Design the link between a welding robot's shoulder and elbow. Datum: shoulder axis, arm upright; x forward, y left, z up. The elbow axis is at z 600.

- Drive shaft, 70 mm, ends at y −76: six M10 on 46 (first at 30°), three 10 mm dowels on 53 (first at 0°).
- Ball bearing 80 x 16 at y 30 to 46.
- Elbow: taper roller bearings 55 x 17 from |y| 27 to 44, then seals 55 x 7.
- Two stop blocks, 44 x 25, two M5 at 28 pitch, back to back 25 mm apart, on a radial lug at (−80, −67.5, −17).
- Bumpers: M6 (76, 0, 474), M8 (−30, 35, 393).
- M6 clips (−84, 9, 168), (−46, 0, 424); earth (−37, 0, 480).

A rod swings in behind, y 22 to 52, as near as x −52. Springs pass at |y| 92. Peak 800 N m at the shoulder. 1,000 a year.

Stiffness matters more than strength here, so the arm is a closed box, up to 110 mm wide and about 85 deep, with 5.5 mm walls. Ductile iron is over twice as stiff as aluminium, takes M10 threads well, and casts cheaply over a core.

The core has to come out, as hub and head close both ends. A window 56 x 50 mm opens the back near the shoulder, and one of 56 x 46 the front near the elbow. At the rear window about 680 N m remains of the peak, and the cut section sees about 20 N/mm².

The beam lies some 20 mm ahead of the line between the axes. Its back is then at x −20 over most of its length, 30 mm clear of the rod.

The drive shaft centres in a 4 mm deep recess. The stop lug and clip seats are cast on, with 1.5° draft from the parting at y 0. The lug begins only at y −47, and would trap the sand between it and the parting, so that side of it needs a small core of its own. The lower clip stands on a horn that ends at y 18, beside the rod's path.

CAD program (CadQuery, mm):

```python
"""Lower arm."""

import math
import cadquery as cq


def polar(radius, angle, centre=(0, 0)):
    return centre[0] + radius * math.cos(math.radians(angle)), centre[1] + radius * math.sin(math.radians(angle))


def bolt_circle(d, count, first=0):
    return [polar(d / 2, first + 360 * k / count) for k in range(count)]


def tight(d):
    return d + INTERFERENCE[d]


LOWER_ARM = 600
DRAFT = 1.5
LEAD_IN = 0.5
SEAT = 0.02
CONE_FIT, CUP_FIT = 0.04, 0.05  # a taper roller bearing's journal over, and its cup's seat under, the ring's size; its preload is set afterwards
INTERFERENCE = {10: 0.02, 12: 0.025, 14: 0.028, 18: 0.035, 19: 0.035, 22: 0.035, 26: 0.05, 74: 0.08, 85: 0.08}  # of a shaft in a bore of this size
PLAY = 0.04  # a pilot under its bore
END_FLOAT = 0.3  # of a shaft between two ball bearings
PITCH = {2.5: 0.45, 3: 0.5, 4: 0.7, 5: 0.8, 6: 1, 8: 1.25, 10: 1.5, 12: 1.75, 16: 2}
SYNC_MARK = (3, 1.5)  # diameter and depth
CENTRE = [(0, 0)]
CASE_H = 51
OUTPUT_SHAFT = (-42, (70, -20), (70 + CONE_FIT, 0), (80, 22), (tight(74), CASE_H), (70 + CONE_FIT, 72))
OUTPUT_SCREWS = bolt_circle(46, 6, 30)
OUTPUT_DOWELS = bolt_circle(53, 3)
SIDE_Y = 118
STOP_FACE = 55
LUG_HALF = 12.5
LUG_TURN = 78
LUG_INNER = 47
BUFFER = (44, 25, 36)
BUFFER_R = 82
BUFFER_HOLES = (-14, 14)
BUFFER_Y = STOP_FACE + BUFFER[1] / 2
BEAM = [(10, -46, 48, 47), (60, -36, 60, 48), (120, -25, 65, 52), (200, -21, 64, 55), (300, -20, 63, 54), (400, -20, 62, 52), (480, -22, 59, 50), (540, -29, 46, 49), (595, -35, 35, 48)]
BEAM_WALL = 5.5
HUB_R, HUB_RIGHT, HUB_LEFT = 56, 80, 50
HEAD_R, HEAD_HALF = 42, 52
LIP_X, LIP_Z, LIP_HALF = 76, 474, 42
ARM_WINDOWS = (526, 92)
TOOLING_D = 6.5
ARM_TOOLING = [polar(BUFFER_R, -90 - LUG_TURN), (67, LIP_Z - 12)]
ARM_CLIPS, SEAT_TIP, SEAT_SLOPE, SEAT_Y = [(9, 168, -84), (0, 424, -46)], 18, 10, 9
ARM_EARTH = (0, 480, -37)
ROD_BUFFER, ROD_BUFFER_AT, ROD_BUFFER_X = (35, 25, 8), (35, 393), -31  # the rod's upper eye meets it at the rear end of axis 3
SIDE_BOSS = (-16, 421)
ELBOW_CONE = 44
RIGHTWARD = cq.Location(cq.Plane.named("XZ"))  # a sketch seen from the right; its z runs toward -y
ALONG = cq.Location(cq.Plane.named("YZ"))  # z runs toward +x
SHOULDER_MARKS = 45  # the zero marks of axis 2 lie in front of the upper stop
ROD_BUFFER_SEAT = cq.Location((ROD_BUFFER_X, 0, 0), (0, 0, 1), -DRAFT) * ALONG * cq.Location((*ROD_BUFFER_AT, 0))


def disc(radius, at=(0, 0)):
    return cq.Sketch().push([at]).circle(radius)


def oblong(length, width, radius):
    return cq.Sketch().rect(length, width).vertices().fillet(radius)


def polygon(points, radius):
    return cq.Sketch().polygon([*points, points[0]]).vertices().fillet(radius)


def turned(body, angle):
    """Turns a body about the axis of the shoulder."""
    return body.rotate((0, 0, 0), (0, 1, 0), angle)


def holes(places, mouth, rows, frame, lead=0):
    """Stepped holes from a face: each row is (diameter, level of its floor)."""
    points, z = [(0, mouth)], mouth
    if lead:
        points.append((rows[0][0] / 2 + lead, mouth))
        z = mouth + math.copysign(lead, rows[0][1] - mouth)
    for d, end in rows:
        points += [(d / 2, z), (d / 2, end)]
        z = end
    points.append((0, z))
    cutter = cq.Workplane("XZ").polyline(points).close().revolve(360, (0, 0, 0), (0, 1, 0)).val()
    return cq.Workplane().newObject([cutter.moved(frame * cq.Location((x, y, 0))) for x, y in places])


def bore(places, mouth, d, end):
    """Fits have a lead-in at the mouth."""
    return holes(places, mouth, [(d, end)], RIGHTWARD, LEAD_IN)


def drill(places, mouth, d, end, frame=RIGHTWARD):
    return holes(places, mouth, [(d, end)], frame)


def tap(places, d, mouth, end, frame):
    """Blind threads, drilled three pitches deeper."""
    return holes(places, mouth, [(d, end), (round(d - PITCH[d], 1), end + math.copysign(3 * PITCH[d], end - mouth))], frame)


def sync_mark(at, inward):
    """One of the two dimples that line up across a joint at its zero, where the turn counter is set."""
    d, depth = SYNC_MARK
    return cq.Workplane(cq.Plane(origin=at, normal=inward)).workplane(offset=-0.5).circle(d / 2).extrude(depth + 0.5)


def beam(rows, wall=0):
    """The lower arm's box section, drafted both ways from y = 0."""
    sections = []
    for z, rear, front, half in rows:
        rear, front, half = rear + wall, front - wall, half - wall
        lean = half * math.tan(math.radians(DRAFT))
        points = [(front, 0), (front - lean, half), (rear + lean, half), (rear, 0), (rear + lean, -half), (front - lean, -half)]
        section = cq.Wire.makePolygon([cq.Vector(x, y, 0) for x, y in points], close=True)
        section = section.fillet2D(11 - wall, [v for v in section.Vertices() if abs(v.Y) > 1])
        sections.append(section.moved(cq.Location((0, 0, z))))
    return cq.Workplane(obj=cq.Solid.makeLoft(sections))


def both_ways(sketch, right, left, edge=0):
    """A boss across an arm, drafted to both sides of the parting."""
    right_half = cq.Workplane("XZ").placeSketch(sketch).extrude(right, taper=DRAFT)
    left_half = cq.Workplane("XZ").placeSketch(sketch).extrude(-left, taper=DRAFT)
    if edge:
        right_half = right_half.faces("<Y").edges().fillet(edge)
        left_half = left_half.faces(">Y").edges().fillet(edge)
    return right_half.union(left_half)


def lower_arm_skin():
    # carries the buffers of axis 2
    lug = (
        cq.Workplane("XZ", origin=(0, -LUG_INNER, -76))
        .placeSketch(oblong(32, 60, 4))
        .extrude(HUB_RIGHT - 1 - LUG_INNER, taper=DRAFT)
        .faces("<Y").edges().fillet(2)
    )
    lip = polygon([(52, LIP_Z - 50), (LIP_X, LIP_Z - 18), (LIP_X, LIP_Z + 18), (52, LIP_Z + 18)], 5)
    arm = (
        both_ways(disc(HUB_R), HUB_RIGHT, HUB_LEFT)
        .union(turned(lug, LUG_TURN))
        .union(both_ways(disc(HEAD_R, (0, LOWER_ARM)), HEAD_HALF, HEAD_HALF))
        .union(both_ways(lip, LIP_HALF, LIP_HALF, 3))
    )
    for y, z, x in (*ARM_CLIPS, ARM_EARTH):
        foot = SEAT_TIP / 2 - (x + 14) * math.tan(math.radians(SEAT_SLOPE))
        seat = polygon([(x, z - SEAT_TIP / 2), (-14, z - foot), (-14, z + foot), (x, z + SEAT_TIP / 2)], 2)
        arm = arm.union(both_ways(seat, SEAT_Y, SEAT_Y + y))
    rod_buffer_pad = (
        cq.Workplane("XZ", origin=(ROD_BUFFER_X + 12, 0, ROD_BUFFER_AT[1]))
        .placeSketch(oblong(24, 42, 3))
        .extrude(-54, taper=DRAFT)
    )
    side_boss = (
        cq.Workplane("XZ")
        .placeSketch(disc(10, SIDE_BOSS))
        .extrude(55, taper=DRAFT)
        .faces("<Y").edges().fillet(2)
    )
    return arm.union(rod_buffer_pad).union(side_boss).union(beam(BEAM))


def lower_arm_room():
    front_window = cq.Workplane("YZ", origin=(25, 0, ARM_WINDOWS[0])).rect(56, 46).extrude(65).edges("|X").fillet(12)
    rear_window = cq.Workplane("YZ", origin=(-5, 0, ARM_WINDOWS[1])).rect(56, 50).extrude(-65).edges("|X").fillet(12)
    return (
        beam(BEAM, BEAM_WALL)
        .cut(cq.Workplane("XZ").circle(HUB_R - 4).extrude(60, both=True))
        .cut(cq.Workplane("XZ", origin=(0, 0, LOWER_ARM)).circle(HEAD_R - 4).extrude(60, both=True))
        .union(cq.Workplane("XZ", origin=(0, HUB_LEFT, 0)).circle(35).extrude(HUB_LEFT + 55))
        .union(cq.Workplane("XZ", origin=(0, HEAD_HALF, LOWER_ARM)).circle(23.5).extrude(2 * HEAD_HALF))
        .union(front_window)
        .union(rear_window)
    )


def buffer_seat(side):
    pocket = (
        cq.Workplane("XZ", origin=(side * (LUG_HALF + 6), 0.5 - STOP_FACE, -BUFFER_R - 3.5))
        .rect(12, 60)
        .extrude(HUB_RIGHT - STOP_FACE + 0.5)
        .edges("|Y").fillet(4.5)
    )
    return turned(pocket, LUG_TURN)


shaft_end = SIDE_Y + OUTPUT_SHAFT[0]
arm = (
    lower_arm_skin()
    .cut(lower_arm_room())
    .cut(bore(CENTRE, HUB_RIGHT, OUTPUT_SHAFT[1][0] + PLAY, shaft_end))
    .cut(drill(OUTPUT_SCREWS, shaft_end, 10, 55))
    .cut(bore(OUTPUT_DOWELS, shaft_end, 10, 55))
    .cut(bore(CENTRE, -HUB_LEFT, 80 - SEAT, 2 * END_FLOAT - 30))
)
for side in (1, -1):
    arm = arm.cut(bore([(0, LOWER_ARM)], side * HEAD_HALF, 55 - CUP_FIT, side * (ELBOW_CONE - 17)))
arm = arm.cut(drill(ARM_TOOLING, HUB_RIGHT, TOOLING_D, -HUB_RIGHT))
arm = arm.cut(tap([(0, LIP_Z)], 6, LIP_X, LIP_X - 12, ALONG))
for y, z, x in (*ARM_CLIPS, ARM_EARTH):
    arm = arm.cut(tap([(y, z)], 6, x, x + 11, ALONG))
arm = arm.cut(drill(CENTRE, 0, ROD_BUFFER[2], 17, ROD_BUFFER_SEAT))
for side in (1, -1):
    arm = arm.cut(buffer_seat(side))
buffer_threads = (
    cq.Workplane("YZ", origin=(-LUG_HALF, -BUFFER_Y, -BUFFER_R))
    .pushPoints([(0, z) for z in BUFFER_HOLES])
    .circle(5 / 2)
    .extrude(2 * LUG_HALF)
)
arm = (
    arm.cut(turned(buffer_threads, LUG_TURN))
    .cut(turned(sync_mark((0, -76, HUB_R - 2), (0, 0, -1)), SHOULDER_MARKS))
    .cut(sync_mark((0, -48.9, LOWER_ARM - 52), (0, 1, 0)))
)

result = arm
```
